- A gripper finger for a classroom robot that handles objects up to 1 kg. Two per robot, 300 a year.
- Datum: the flat underside of the knuckle that carries it, and a line across it with two M3 nuts, 12 mm apart.
- The knuckle's underside reaches 12.7 mm from that line toward the other finger, and 6 mm away from it.
- A rubber pad, 23 wide, 20 high and 2 mm thick, is glued to the finger. Its gripping face must stand 13.4 mm from the screw line, so that the pads meet before the knuckles do.
- The pad's lower end is 30 mm below the knuckle.
- Grip force: up to 54 N on the pad's middle.
- Students will want to replace or change fingers with a screwdriver.

An angle does this: one leg under the knuckle, one hanging down behind the pad. I laser-cut it from 3 mm 5052-H32, which bends without cracking at a 3 mm inner radius, and leave it bare.

It is 24 mm wide, half a millimetre more than the pad on each side. The hanging leg ends 30 mm below the knuckle, level with the pad. Its face stands 11.4 mm from the screw line, and the 2 mm pad makes up the 13.4 mm.

The grip bends the upper leg most where the two 3.4 mm holes weaken it. The moment is 54 N x 18.5 mm = 1.0 N m, and the 17.2 mm of metal left there sees 39 MPa. That is well below what this alloy bears, so a dropped load or a knock has some reserve too.

Two M3 screws from below hold it, clear of the bend.

CAD program (build123d, mm):

```python
"""Finger. x points away from the other finger, y up, z across the width.
The origin is on a pivot pin of the knuckle: the knuckle's underside lies at y = -18, and the screw line on it at x = -15."""

import math
from collections import namedtuple
from build123d import *

CLEAR = {2: 2.4, 3: 3.4, 4: 4.5, 5: 5.5, 6: 6.6}  # ISO 273 medium
KNUCKLE_DROP, KNUCKLE_X, FINGER_SCREW_AT = 18, (-27.7, -9), (-15, 6)
FINGER_W = 24
FINGER_T = 3
FINGER_X = -26.4
FINGER_DROP = 48
Fold = namedtuple("Fold", "plane line t r")  # a bent sheet: its middle line on a plane, thickness, inner radius
DOWN = (Align.CENTER, Align.CENTER, Align.MAX)


def polar(r, turn, about=(0, 0)):
    return about[0] + r * math.cos(math.radians(turn)), about[1] + r * math.sin(math.radians(turn))


def heading(a, b):
    return math.degrees(math.atan2(b[1] - a[1], b[0] - a[0]))


def aim(point, way):
    return Location(Plane(origin=point, z_dir=way))


def bore(places, d, depth):
    with Locations(*places):
        Cylinder(d / 2, depth, align=DOWN, mode=Mode.SUBTRACT)


def bends(fold):
    """For each bend of a sheet: its centre, the heading into it, and its angle, positive to the left."""
    out = []
    for a, b, c in zip(fold.line, fold.line[1:], fold.line[2:]):
        way, middle = heading(a, b), fold.r + fold.t / 2
        turn = (heading(b, c) - way + 180) % 360 - 180
        start = polar(-middle * math.tan(math.radians(abs(turn) / 2)), way, b)
        out.append((polar(math.copysign(middle, turn), way + 90, start), way, turn))
    return out


def sheet_section(fold):
    sides = []
    for left in (fold.t / 2, -fold.t / 2):
        here, edges = polar(left, heading(*fold.line[:2]) + 90, fold.line[0]), []
        for centre, way, turn in bends(fold):
            arc = [polar(math.copysign(fold.r + fold.t / 2, turn) - left, way - 90 + turn * part, centre) for part in (0, 0.5, 1)]
            edges += [Edge.make_line(here, arc[0]), Edge.make_three_point_arc(*arc)]
            here = arc[2]
        sides.append(edges + [Edge.make_line(here, polar(left, heading(*fold.line[-2:]) + 90, fold.line[-1]))])
    ends = [Edge.make_line(sides[0][0] @ 0, sides[1][0] @ 0), Edge.make_line(sides[0][-1] @ 1, sides[1][-1] @ 1)]
    return fold.plane * Face(Wire(sides[0] + sides[1] + ends))


FINGER_FOLD = Fold(Plane.XY, [(FINGER_X + FINGER_T / 2, -FINGER_DROP), (FINGER_X + FINGER_T / 2, -KNUCKLE_DROP - FINGER_T / 2),
                              (KNUCKLE_X[1], -KNUCKLE_DROP - FINGER_T / 2)], FINGER_T, FINGER_T)

with BuildPart() as finger:
    extrude(sheet_section(FINGER_FOLD), FINGER_W / 2, both=True)
    bore([aim((FINGER_SCREW_AT[0], -KNUCKLE_DROP, side * FINGER_SCREW_AT[1]), (0, 1, 0)) for side in (-1, 1)], CLEAR[3], FINGER_T)

result = finger.part
```
